- Guards the far half of a diesel engine's fan drive. A separate guard covers the near half, and they meet at y 0.
- Datum: x along the engine, with the gear case's front at 3330; y from the shaft's plane; z from a line 200 mm above the crankshaft and 160 mm below the fan axis.
- Turning parts: a 320 mm damper on the crankshaft from x 3372, the 130 mm crankshaft itself behind it, and a 280 mm pulley on the fan axis. The fan's fixed spindle boss is 140 mm across at the gear case.
- The gear case closes the back to y 185 or more, at most 270.
- It fixes to the fan guard's face at x 3500, which is plain from y 410 to 448, with screw holes at y 423, z ±160.
- The engine sways up to 20 mm; the guard does not.
- Cooling air for the fan passes through.
- Finger safety to ISO 13857: 26 mm squares from 120 mm away, 7 mm slots from 20 mm.
- 400 a year.

The guard must stop fingers but let the fan breathe. I cut it from one sheet of 2 mm DC01, fold it and powder coat it. Top, bottom, back and fixing flange all fold from the side wall, and they stop 4.5 mm short of the corners. The folds alone leave top and bottom too weak, so I weld in a frame and two bars before the coat.

- It fills x 3350 to 3500, which leaves the engine its 20 mm of sway.
- The side wall is at y 405, over 240 mm from any wheel. It has 26 mm squares with 4 mm webs, 26² / 30² = 75% open.
- Top and bottom are at z ±405. The damper runs 43 mm above the bottom, so near the wheels each square is parted into three slots of 7 × 26. Farther out the squares return.
- The back runs in to y 0.5, with half-round notches of radius 85 mm round the crankshaft and 90 mm round the spindle boss, which clear both by 20 mm. It is plain in front of the gear case and has squares only beyond it.
- If the back stopped at y 90, a finger would pass the 24.5 mm slot between the gear case and the bottom's rear edge, and meet the damper within 50 mm. Behind the full back the gap is 20 mm, and from its mouth to the crankshaft or the damper is some 130 mm. ISO 13857 asks 120 mm.
- The flange is 32 mm wide and takes two screws.
- On their folds alone, top and bottom would each hang on one edge, and the squares leave only 37 of their 141 mm. At the free edge 3 × 210,000 × 25 × 43 / 400³ = 11 N would push the bottom into the damper. So a U-shaped frame, 25 mm wide and cut from 3 mm sheet, is welded inside the front edges of top, side and bottom. Its arm alone bends 100 × 400³ / (3 × 210,000 × 3,900) = 2.6 mm under 100 N.
- At the rear a 10 mm square bar is welded into each corner and joins top and bottom to the back, which holds them in its own plane. The bar leaves the damper 33 mm. A second 25 mm frame would leave it 18 mm, less than the engine's sway.

The near half has the same gap and the same weak flaps. I ask its designer to run its back the last 90 mm in to y -0.5, with the same two notches, and to weld in the same frame and bars. Until that is done, a finger still reaches the damper from below on the near side.

The part in FreeCAD (millimetres):

```python
"""Belt guard."""

import FreeCAD as App
import Part
from FreeCAD import Vector
import math


def about(middle, size):
    return middle - size / 2, middle + size / 2


def row(middle, pitch, count):
    return [middle + pitch * (i - (count - 1) / 2) for i in range(count)]


def grid(us, vs):
    return [(u, v) for u in us for v in vs]


X, Y, Z = Vector(1, 0, 0), Vector(0, 1, 0), Vector(0, 0, 1)
SIDES = (-1, 1)  # bottom, top
SHEET, RELIEF = 2, 4.5  # 14 gauge; a flange stops this far short of a corner
BEND = {2: 2, 3: 3, 4: 4, 5: 5, 6: 8, 12: 20}  # thickness: inside radius
CLEAR = {4: 4.5, 4.8: 5.5, 5: 5.5, 6: 6.6, 6.3: 7, 8: 9, 10: 11, 12: 13.5, 16: 17.5, 20: 22}
CRANK_X = 2010
GEAR_CASE_END = 1320
SWAY = 20
SHROUD_X = 3685
GUARD_DEPTH = 185
GUARD_FOOT = 32
GUARD_MESH, GUARD_WEB, GUARD_BORDER = 26, 4, 14  # a square grid, three quarters open, 120 or more from all that turns (ISO 13857)
GUARD_SLOT, GUARD_SLOTS = 7, 3  # where blades, belts or wheels come closer, each square is parted into slots that pass no finger
WHEEL_SLOT_BAND = about(0, 390)
BELT_GUARD_DEPTH, BELT_GUARD_HALF, BELT_GUARD_DROP = SHROUD_X - GUARD_DEPTH - CRANK_X - GEAR_CASE_END - SWAY, 405, 160
NOTCHES = [(130, -200), (140, BELT_GUARD_DROP)]  # crankshaft and spindle boss: diameter and height
FRAME_W, FRAME_T, CORNER_BAR = 25, 3, 10  # welded in; the bars stay low, as the damper sways above them


def across(axis, at, u, v):
    """A point on the plane square to an axis. There (u, v) is (y, z) for X, (x, z) for Y and (x, y) for Z."""
    return Vector(at, u, v) if axis == X else Vector(u, at, v) if axis == Y else Vector(u, v, at)


def prism(axis, span, corners):
    """An extruded polygon with square corners; a third number rounds that corner."""
    points = [across(axis, span[0], *corner[:2]) for corner in corners]
    bends = []
    for i, point in enumerate(points):
        radius = corners[i][2] if len(corners[i]) > 2 else 0
        back = (points[i - 1] - point).normalize() * radius
        ahead = (points[(i + 1) % len(points)] - point).normalize() * radius
        middle = point + (back + ahead) * (1 - math.sqrt(0.5))
        bends.append((radius, point + back, middle, point + ahead))
    edges = []
    for (radius, start, middle, end), following in zip(bends, bends[1:] + bends[:1]):
        if radius:
            edges.append(Part.Arc(start, middle, end).toShape())
        edges.append(Part.LineSegment(end, following[1]).toShape())
    return Part.Face(Part.Wire(edges)).extrude(axis * (span[1] - span[0]))


def beside(path, distance):
    """The parallel of a path, on its left."""
    points = [Vector(u, v, 0) for u, v in path]
    normals = [Z.cross(b - a).normalize() for a, b in zip(points, points[1:])]
    moved = [point + (m + n) * (distance / (1 + m.dot(n))) for point, m, n in zip(points, normals[:1] + normals, normals + normals[-1:])]
    return [(point.x, point.y) for point in moved]


def fold(axis, span, path, t=SHEET):
    """A folded strip. The metal lies on the left of the path."""
    face, back = list(path), beside(path, t)
    for i in range(1, len(path) - 1):
        a, b, c = (Vector(u, v, 0) for u, v in path[i - 1 : i + 2])
        radius, outside = BEND[t], (b - a).cross(c - b).z > 0
        face[i], back[i] = (*face[i], radius + t * outside), (*back[i], radius + t * (not outside))
    return prism(axis, span, face + back[::-1])


def inset(span, margin=RELIEF):
    return span[0] + margin, span[1] - margin


BELT_GUARD_SCREWS = [Vector(SHROUD_X - GUARD_DEPTH - SHEET, y, z) for y, z in grid([BELT_GUARD_HALF + 18], about(0, 2 * BELT_GUARD_DROP))]


def openings(axis, at, width, height, spots):
    size = across(axis, 10, width, height)
    return [Part.makeBox(size.x, size.y, size.z, across(axis, at - 5, u - width / 2, v - height / 2)) for u, v in spots]


def guard_mesh(axis, at, field, band=()):
    """A grid of openings that fills a field, given by its two spans. The rows that reach into the band are slotted."""
    pitch = GUARD_MESH + GUARD_WEB
    cells = grid(*(row(sum(span) / 2, pitch, int((span[1] - span[0] + GUARD_WEB) // pitch)) for span in field))
    slotted = [(u, v) for u, v in cells if band and band[0] < v + GUARD_MESH / 2 and v - GUARD_MESH / 2 < band[1]]
    squares = [cell for cell in cells if cell not in slotted]
    slots = [(slot, v) for u, v in slotted for slot in row(u, pitch / GUARD_SLOTS, GUARD_SLOTS)]
    return openings(axis, at, GUARD_MESH, GUARD_MESH, squares) + openings(axis, at, GUARD_SLOT, GUARD_MESH, slots)


def rim_mesh(depth, half, top_band):
    """Side, top and bottom of half a guard."""
    cuts = guard_mesh(Y, half, (inset(depth, GUARD_BORDER), inset((-half, half), GUARD_BORDER)))
    for side in SIDES:
        cuts += guard_mesh(Z, side * half, (inset(depth, GUARD_BORDER), inset((0, half), GUARD_BORDER)), top_band)
    return cuts


front, side = SHROUD_X - GUARD_DEPTH, BELT_GUARD_HALF
rear, edge = front - BELT_GUARD_DEPTH, side - GUARD_BORDER

rim = fold(X, inset((rear, front)), [(0.5, -side), (side, -side), (side, side), (0.5, side)])
web = fold(Z, inset((-side, side)), [(rear + SHEET, 0.5), (rear + SHEET, side - SHEET), (front, side - SHEET), (front, side + GUARD_FOOT)])

# The frame stiffens the front edges, and is sniped at the folds; the bars join the back to top and bottom
outer, inner = side - SHEET, side - SHEET - FRAME_W
sniped = [(0.5, -outer), (outer - RELIEF, -outer), (outer, RELIEF - outer), (outer, outer - RELIEF), (outer - RELIEF, outer), (0.5, outer)]
frame = prism(X, (front - RELIEF - FRAME_T, front - RELIEF), [*sniped, (0.5, inner), (inner, inner), (inner, -inner), (0.5, -inner)])
bars = [Part.makeBox(CORNER_BAR, side - RELIEF - 0.5, CORNER_BAR, Vector(rear + SHEET, 0.5, z)) for z in (-outer, outer - CORNER_BAR)]
guard = rim.fuse(web).fuse([frame, *bars]).removeSplitter()

cuts = [Part.makeCylinder(CLEAR[6.3] / 2, 8, screw, X) for screw in BELT_GUARD_SCREWS]
cuts += rim_mesh((rear, front), side, WHEEL_SLOT_BAND)
cuts += guard_mesh(X, rear, ((280, edge), (-edge, edge)))
cuts += [Part.makeCylinder(diameter / 2 + SWAY, 10, Vector(rear - 5, 0, z), X) for diameter, z in NOTCHES]

result = guard.cut(Part.makeCompound(cuts))
Part.show(result)
```
